A 3:1 spur stage drives the ball screw of an exoskeleton joint. This part houses it and closes the screw's bearing. Datum: screw axis at x = y = 0, barrel end face at z = 0. Forty are needed a year.

- Barrel: head 31.99 mm across below z = 0; M3 threads on a 23 mm circle at 60°, 180° and 300°.
- Bearing: its 17 mm outer ring lies flush with z = 0 and pushes up with 1,400 N. The wheel's 9 mm hub passes through.
- Wheel: 31 mm across, z = 3.5 to 8.5.
- Pinion: axis at x = 20, which must hold; the motor shaft ends at z = 1.5.
- Motor plate: underside at z = 12.5, M3 threads at (−20.5, 0) and (24, ±16), 3 mm dowels standing out 4 mm at (17.5, ±17).
- Motor screw heads, 5.7 mm across, hang 1.65 mm under the plate on a 22 mm circle about the pinion, at multiples of 60° from the x axis.

The gears mesh well only if two axes stay 20 mm apart, so this is a milled 7075 plate part whose locating lip and first dowel hole are sized in one set-up. The lip is 1.5 mm deep and fits the barrel's head with 0.01 mm of play. The second dowel enters a slot, 3.02 × 3.3 mm, long toward the first, so it sets only the turn.

The floor is 2.5 mm thick. Its 13 mm hole passes the hub and leaves a 2 mm rim over the bearing's ring. The 1,400 N goes into three M3 screws, 467 N each. They are countersunk, because the wheel runs only 1 mm above the floor. A shallow relief under the pinion gives the shaft's end 0.5 mm.

The pocket clears the wheel by 1 mm. Round the pinion it keeps a radius of 13.5 mm about x = 21, 1 mm beyond the pinion's axis, which clears the motor's screw heads by 0.1 mm at the closest.

The part in OpenSCAD (millimetres):

```openscad
// Gear case. The barrel's end face, z = 0 in the brief, lies at z = 22 here.

$fn = 96;
eps = 0.01;

SMALL_DOWEL = 3;
CLEAR = 3.4;
SCREW = 3;
BARREL_HEAD = 32;
BARREL_TOP = 22;
MODULE = 0.5;
PINION_TEETH = 20;
WHEEL_TEETH = 60;
GEAR_CENTRES = MODULE * (PINION_TEETH + WHEEL_TEETH) / 2;
CASE_FLOOR = 24.5;
CASE_TOP = 34.5;
CASE_CIRCLE = 23;
CASE_SCREWS = [[-20.5, 0], [24, 16], [24, -16]];
CASE_LIP = 1.5;
CASE_DOWELS = [[17.5, 17], [17.5, -17]];  // they set the gears' centres
CASE_SLOT = [3.02, 3.3];
CASE_SLOT_DEPTH = 5;  // the second dowel only sets the plate's turn

// The shape inside a belt laid round circles [u, v, radius].
module belt(circles) {
    hull()
        for (c = circles)
            translate([c[0], c[1]]) circle(r = c[2]);
}

// A round cutter between two heights.
module hole(at, diameter, bottom, top) {
    translate([at[0], at[1], bottom])
        cylinder(d = diameter, h = top - bottom);
}

// A hole for an ISO 10642 screw, its mouth at the origin.
module countersunk(size, clear, depth) {
    head = 2.24 * size;
    lead = (head - clear) / 2;
    translate([0, 0, -depth - eps]) cylinder(d = clear, h = depth + 2 * eps);
    translate([0, 0, -lead]) cylinder(d1 = clear, d2 = head, h = lead);
    cylinder(d = head, h = 2 * eps, center = true);
}

module case_outline() {
    belt([
        [0, 0, 18.5],
        [GEAR_CENTRES + 6, 0, 12],
        for (p = CASE_SCREWS) [p[0], p[1], 4]
    ]);
}

module lip() {
    inner = BARREL_HEAD / 2;
    outer = inner + 1.5;
    low = BARREL_TOP - CASE_LIP;
    chamfer = 0.3;
    rotate_extrude()
        polygon([
            [inner + chamfer, low],
            [outer, low],
            [outer, BARREL_TOP + eps],
            [inner, BARREL_TOP + eps],
            [inner, low + chamfer]
        ]);
}

difference() {
    union() {
        translate([0, 0, BARREL_TOP])
            linear_extrude(CASE_TOP - BARREL_TOP) case_outline();
        lip();
    }

    translate([0, 0, CASE_FLOOR])
        linear_extrude(CASE_TOP - CASE_FLOOR + eps)
            belt([[0, 0, 16.5], [GEAR_CENTRES + 1, 0, 13.5]]);

    hole([0, 0], 13, BARREL_TOP - eps, CASE_FLOOR + eps);
    hole(CASE_DOWELS[0], SMALL_DOWEL, BARREL_TOP - eps, CASE_TOP + eps);

    translate([CASE_DOWELS[1][0], CASE_DOWELS[1][1], CASE_TOP - CASE_SLOT_DEPTH])
        linear_extrude(CASE_SLOT_DEPTH + eps)
            hull()
                for (side = [-1, 1])
                    translate([0, side * (CASE_SLOT[1] - CASE_SLOT[0]) / 2])
                        circle(d = CASE_SLOT[0]);

    hole([GEAR_CENTRES, 0], 6.5, CASE_FLOOR - 1.5, CASE_FLOOR + eps);

    for (angle = [60, 180, 300])
        rotate([0, 0, angle])
            translate([CASE_CIRCLE / 2, 0, CASE_FLOOR])
                countersunk(SCREW, CLEAR, CASE_FLOOR - BARREL_TOP);

    for (p = CASE_SCREWS)
        hole(p, CLEAR, BARREL_TOP - eps, CASE_TOP + eps);
}
```
